On the rear end of a motor's winding, this part holds and insulates four copper rings that join twelve coils, at 136 V and winding heat up to 155 °C, and is fixed by impregnating varnish. From its underside, which rests on the twelve tooth insulators, the room is 23.8 to 38 mm in radius; the insulators' outer walls leave gaps of 3 mm at 36.5 mm radius, at 15° and every 30° on. The rings are strips 0.5 × 2.8 mm on edge at radii of 25.6, 28.7, 31.8 and 34.9 mm, and 24 coil ends of 0.72 mm wire rise beside their tabs: on the inner ring 10° before each tooth, on the others 5° after every third, from the teeth at 0°, 30° and 60°. These three rings also have a taller tab each for their feeds, at 72°, 137° and 78°. A phase header stands 7 mm up on a tongue of 1.6 × 4 × 2.8 mm at x −7.5, y 29.7. Make 6,000 a year.

Winding heat and varnish rule out common plastics, and the many small grooves ask for moulding, so the carrier is injection moulded in PPS with 40% glass.

It is a ring from 24 to 37.2 mm radius, 3.8 mm high. Each strip stands in a groove 0.9 mm wide and 2.9 mm deep over a 0.9 mm floor, which insulates it from the coils below. Neighbouring strips are 2.6 mm apart, with 2.15 mm of plastic between the mouths of their grooves. The grooves run only from the first tab to the last.

Every coil end has its own 1.2 mm hole right beside its tab, so wire and tab meet above the carrier, where they can be fused. The hole opens the floor under the strip's edge, so there the wire's enamel and the varnish insulate the strip from the coil below, and 1.4 mm of plastic is left to the next groove.

Three lugs, 2.8 mm wide, drop 1.5 mm into the gaps between the insulators and stop the carrier from turning. A pedestal 3.2 mm high brings the header to its height and holds its tongue in a pocket with 0.1 mm of play at the floor.

With upright sides, the grooves, holes, lugs and pocket would grip the mould, as this PPS is stiff. So they have 0.5° of draft a side, which widens the mouths of the grooves and the pocket by 0.05 mm and those of the holes by 0.07 mm. The holes widen upward, like the grooves that they cut into, so one half of the mould forms both.

The model, in CadQuery:

```python
"""Bus carrier."""

import math
import cadquery as cq

TEETH = 12
TOOTH_PITCH = 360 / TEETH
COIL_WIRE, LEAD_HOLE = 0.72, 1.2  # over its enamel
BUS_T = 0.5
BUS_R = {"N": 25.6, "U": 28.7, "V": 31.8, "W": 34.9}
TAB_W, TAB_H, FEED_H = 2.8, 5.8, 10.6
TAB_TURN, FEED_ANGLES = {"N": -10, "U": 5, "V": 5, "W": 5}, {"U": 72, "V": 137, "W": 78}  # from the middle of a tooth; from +X
CARRIER_R, CARRIER_H, CARRIER_FLOOR, CARRIER_GROOVE_W = (24, 37.2), 3.8, 0.9, 0.9
CARRIER_LUG = (1.2, 2.8, 1.5)  # between the insulators' outer walls
CARRIER_DRAFT = 0.5  # a side; grooves, holes and pocket have their nominal width at the bottom
PEDESTAL, PEDESTAL_Y, PEDESTAL_ANGLE, TONGUE = (4, 6.4, 3.2), 29.7, 105, (1.6, 4, 3)  # for the phase header
LEAD_WAY = (-7.5, 13.5)


def polar(r, degrees):
    return r * math.cos(math.radians(degrees)), r * math.sin(math.radians(degrees))


def revolved(*points):
    """An outline of (radius, z) points, revolved about Z."""
    return cq.Workplane("XZ").polyline(points).close().revolve(360, (0, 0, 0), (0, 1, 0))


def coil_teeth(name):
    """Angles of the teeth whose coils end on a ring: all on the star ring, every third on a phase ring."""
    return [k * TOOTH_PITCH for k in range(TEETH) if name in ("N", "UVW"[k % 3])]


def lead_r(name):
    """Where a coil's lead lies against its tab: outside it, but inside on the outermost ring."""
    return BUS_R[name] + (BUS_T + COIL_WIRE) / 2 * (-1 if name == "W" else 1)


def bus_tabs(name):
    """Angle and height of a ring's tabs, round from the pedestal: one for each coil, and a taller one for the feed."""
    tabs = [(angle + TAB_TURN[name], TAB_H) for angle in coil_teeth(name)] + [(angle, FEED_H) for phase, angle in FEED_ANGLES.items() if phase == name]
    return sorted(((angle - PEDESTAL_ANGLE) % 360 + PEDESTAL_ANGLE, high) for angle, high in tabs)


def bus_span(name, beyond=0):
    """Angles from and to: a ring runs from its first tab to its last."""
    tabs, margin = bus_tabs(name), math.degrees((TAB_W / 2 + beyond) / BUS_R[name])
    return tabs[0][0] - margin, tabs[-1][0] + margin


def widening(depth):
    """What the draft adds to each side of a hollow, from its bottom to its mouth."""
    return depth * math.tan(math.radians(CARRIER_DRAFT))


def bus_groove(name):
    """A ring's groove, wider at its mouth: it runs all round, but for a dam from the last tab to the first."""
    r, half, far = BUS_R[name], CARRIER_GROOVE_W / 2, 2 * CARRIER_R[1]
    mouth = half + widening(CARRIER_H - CARRIER_FLOOR)
    start, end = bus_span(name, 0.2)
    dam = (
        cq.Workplane("XY")
        .polyline([(0, 0), polar(far, end), polar(far, start + 360)])
        .close()
        .extrude(CARRIER_H + 1, taper=CARRIER_DRAFT)
    )
    return revolved((r - half, CARRIER_FLOOR), (r + half, CARRIER_FLOOR), (r + mouth, CARRIER_H), (r - mouth, CARRIER_H)).cut(dam)


inner, outer = CARRIER_R
top = CARRIER_H + PEDESTAL[2]
pedestal = (
    cq.Workplane("XY", origin=(LEAD_WAY[0], PEDESTAL_Y, CARRIER_H))
    .placeSketch(cq.Sketch().rect(*PEDESTAL[:2]).vertices().fillet(1))
    .extrude(PEDESTAL[2], taper=1)
)
pocket = (  # from its mouth, for the header's tongue
    cq.Workplane("XY", origin=(LEAD_WAY[0], PEDESTAL_Y, top))
    .rect(*[size + 0.1 + 2 * widening(TONGUE[2]) for size in TONGUE[:2]])
    .extrude(-TONGUE[2], taper=CARRIER_DRAFT)
)
lugs = (
    cq.Workplane("XY")
    .polarArray(outer - 0.1 - CARRIER_LUG[0] / 2, TOOTH_PITCH / 2, 360, 3)
    .rect(*CARRIER_LUG[:2])
    .extrude(-CARRIER_LUG[2], taper=CARRIER_DRAFT)
)
part = (
    revolved((inner, 0), (outer, 0), (outer - 0.1, CARRIER_H), (inner + 0.1, CARRIER_H))
    .union(lugs)
    .union(pedestal)
    .cut(pocket)
)
lead_hole = cq.Solid.makeCone(LEAD_HOLE / 2, LEAD_HOLE / 2 + widening(CARRIER_H), CARRIER_H)
for name in BUS_R:
    lead_holes = (
        cq.Workplane("XY")
        .pushPoints([polar(lead_r(name), angle + TAB_TURN[name]) for angle in coil_teeth(name)])
        .eachpoint(lambda loc: lead_hole.moved(loc))
    )
    part = part.cut(bus_groove(name)).cut(lead_holes)

result = part
```
